- Joins a swivel caster to a cart leg and holds the two fixed rings between which its fork turns.
- Datum: the leg's flat underside. Heights are below it.
- Leg insert: 3/8-16 UNC-2B, 20 mm deep, least minor diameter 7.8 mm, countersunk mouth.
- Spanner: 17 mm across flats, 4 mm thick.
- Upper ring: 2 mm thick, hole 11.2 mm. Its top face is at 5.5 mm, flat to 10.2 mm radius; beyond that it rises 1.1 mm.
- Lower ring: 2 mm thick, hole 7.2 mm, top face at 14.15 mm, flat to 7 mm radius.
- Neither ring may come loose. Their spacing sets the bearing play.
- The fork turns between them, with an 11 mm hole.
- The top of the wheel passes 23.5 mm below the datum.
- Load: 350 N upward, 19 mm off the axis.
- Outdoors, in rain. 300,000 a year.

The stem has to take spanner torque, bending and two rings, so I make it one piece in C10C steel, cold headed, with a rolled thread and zinc plating. As headed, before the relief is made, the steps get smaller away from the hexagon in both directions.

The thread end is 16 mm long. Beneath the thread a relief 7.5 mm across clears the insert's bore, so the hexagon seats on the leg. Otherwise the relief could carry the full 6,650 Nmm, or 161 MPa.

The hexagon is 5.5 mm high and shows 4.4 mm above the upper ring's crest, enough for the spanner. Its corners are cut to 19 mm, inside the ring's flat.

The upper ring sits on an 11.1 mm seat and is locked by a swaged bead 12.4 mm across. The lower one rests against the shoulder of the 9.5 mm pin, 8.65 mm under the hexagon, and the 7 mm tail is riveted over it to 10.5 mm. The shoulder, not the riveting force, sets the play. The steel stays soft so that it can be swaged and riveted.

CAD program (CadQuery, mm):

```python
"""Stem. Thread, hexagon and kingpin as swaged and riveted; the origin is under the hexagon."""

import math
import cadquery as cq

SEAT_Z = 87  # floor to the top of the hexagon
BALL_D = 4
SWIVEL_PLAY = 0.3  # axial, over both rows; the tracks are pressed, hardened and greased, and run unground
TRACK_R = BALL_D / 2 + SWIVEL_PLAY / 4
UPPER_R = 13.75
LOWER_R = 10.5
SHEET_T = 2
FLANK = 35  # the tracks run on so many degrees inside their balls, into a dished middle
COIN = 0.5  # the crown's upper track is sunk by this, which gives it an outer flank
THREAD_D, PITCH, STEM_L, TIP_CHAMFER = 9.525, 25.4 / 16, 16, 0.9
NECK_D, NECK_R = 7.5, 0.25  # relief one pitch long, under the insert's least minor diameter of 7.8, so that the hexagon seats
HEX_AF = 17
HEX_H = 5.5
HEX_CORNERS = 19
HEADED_R = 0.4
CAP_SEAT_D, PIN_D, SPIGOT_D = 11.1, 9.5, 7  # steps of the kingpin
SWAGE_D, SWAGE_H = 12.4, 0.5  # bead that locks the cap against the hexagon
CLINCH_D, CLINCH_H, CLINCH_R = 10.5, 2, 1.5  # riveted end
ROW_GAP = 2 * TRACK_R + SHEET_T  # the two rows face each other across a step in the crown
DISH = ROW_GAP * (1 - math.cos(math.radians(FLANK)))
RACE_SEAT = TRACK_R - DISH  # from a ring of balls to the middle of its cap or cup
STEP = math.degrees(math.asin((UPPER_R - LOWER_R) / ROW_GAP))
ROW_DROP = ROW_GAP * math.cos(math.radians(STEP)) - COIN
UPPER_Z = SEAT_Z - HEX_H - SHEET_T - RACE_SEAT
LOWER_Z = UPPER_Z - ROW_DROP
PIN_L = SEAT_Z - HEX_H - LOWER_Z + RACE_SEAT

top, run_out, spigot_end = HEX_H + STEM_L, HEX_H + PITCH, -PIN_L - SHEET_T
hexagon = (
    cq.Workplane("XY")
    .polygon(6, HEX_AF, circumscribed=True)
    .extrude(top, both=True)
    .rotate((0, 0, 0), (0, 0, 1), 30)
)
stem = (
    cq.Workplane("XZ")
    .moveTo(0, top)
    .lineTo(0, spigot_end - CLINCH_H)
    .lineTo(CLINCH_D / 2 - CLINCH_R, spigot_end - CLINCH_H)
    .tangentArcPoint((CLINCH_D / 2, spigot_end - CLINCH_H + CLINCH_R), relative=False)
    .lineTo(CLINCH_D / 2, spigot_end)
    .lineTo(SPIGOT_D / 2, spigot_end)
    .lineTo(SPIGOT_D / 2, -PIN_L)
    .lineTo(PIN_D / 2, -PIN_L)
    .lineTo(PIN_D / 2, -SHEET_T - SWAGE_H)
    .lineTo(SWAGE_D / 2, -SHEET_T - SWAGE_H)
    .lineTo(SWAGE_D / 2, -SHEET_T)
    .lineTo(CAP_SEAT_D / 2, -SHEET_T)
    .lineTo(CAP_SEAT_D / 2, 0)
    .lineTo(HEX_CORNERS / 2, 0)
    .lineTo(HEX_CORNERS / 2, HEX_H - HEADED_R)
    .tangentArcPoint((HEX_CORNERS / 2 - HEADED_R, HEX_H), relative=False)
    .lineTo(NECK_D / 2 + NECK_R, HEX_H)
    .tangentArcPoint((NECK_D / 2, HEX_H + NECK_R), relative=False)
    .lineTo(NECK_D / 2, run_out)
    .lineTo(THREAD_D / 2, run_out)
    .lineTo(THREAD_D / 2, top - TIP_CHAMFER)
    .lineTo(THREAD_D / 2 - TIP_CHAMFER, top)
    .close()
    .revolve(360, (0, 0, 0), (0, 1, 0))
    .intersect(hexagon)
)

result = stem
```
